An inspection drone's body is two 1.2 mm plates, 21 mm apart. Each landing leg bolts up under the lower plate, and this part carries the leg's load into both plates.

Datum: centre of the leg's bolt pattern on the lower plate's inner face, x outboard, y aft.

- Four M3 x 12 screws come up through the leg's 4 mm flange and the lower plate at x = ±9, y = ±17.
- Four M3 x 8 screws come down through the upper plate at the same places.
- Two side webs, 1 mm thick and 21 mm high, stand with their inner faces on x = -6. One starts at y = -21.5 and runs forward, the other at y = 21.5 and runs aft. Both must be bonded here, and the gap between them closed.
- Landing load: 290 N upward, 117 mm outboard of the datum.
- Quantity: 240 a year.

The landing moment is 290 x 117 = 34 N m. Across the 18 mm between screw rows that puts about 940 N on each of two screws, so every screw needs a proper thread. Four 6 mm posts stand on the screw positions, tapped M3 for 8 mm at each end; the screws reach 6.8 mm in.

Loose posts could each tilt, so a 2 mm rib joins each outboard post to its inboard one. A 2 mm wall, 58 mm long, joins the two rows with its outer face on x = -6. It closes the gap between the webs and gives each 7.5 mm of overlap for glue.

The part is milled from 6061-T6. Its outline, holes and upper threads are cut in one set-up; then it is faced off the block and tapped from below. The inside corners have a 3.2 mm radius, which suits a 6 mm cutter and ends 0.3 mm short of the webs.

The model, in build123d:

```python
"""Leg block. Stands on z = 0, over the leg socket's four screws; +x is outboard."""

from build123d import *

ARM = 20
SHIM = 0.5
GAP = ARM + 2 * SHIM
M3 = 3
M3_CORE = 2.5
POST_D, POST_THREAD, POST_X = 6, 8, 52.5
POST_FLATS = 5
WEB_T = 1
WEB_X = POST_X + (POST_FLATS + WEB_T) / 2
BLOCK_WALL, BLOCK_L, BLOCK_CORNER = 2, 58, 3.2  # a block between the plates takes each leg's load
LEG_X = 61
FLANGE_HOLES = (18, 34)


def corners(width, length, x=0, y=0):
    return [(x + i * width / 2, y + j * length / 2) for j in (-1, 1) for i in (-1, 1)]


UP = (Align.CENTER, Align.CENTER, Align.MIN)

bosses, face = corners(*FLANGE_HOLES), WEB_X - WEB_T / 2 - LEG_X
with BuildPart() as block:
    with BuildSketch() as plan:
        with Locations(*bosses):
            Circle(POST_D / 2)
        with GridLocations(0, FLANGE_HOLES[1], 1, 2):
            Rectangle(FLANGE_HOLES[0], BLOCK_WALL)
        with Locations((face - BLOCK_WALL / 2, 0)):
            Rectangle(BLOCK_WALL, BLOCK_L)
        fillet([v for v in plan.vertices() if abs(v.Y) < BLOCK_L / 2 - 1], BLOCK_CORNER)
    extrude(amount=GAP)
    with Locations(*bosses):
        Hole(M3_CORE / 2)
    with Locations(*[(x, y, z) for x, y in bosses for z in (0, GAP - POST_THREAD)]):
        Cylinder(M3 / 2, POST_THREAD, align=UP, mode=Mode.SUBTRACT)

result = block.part
```
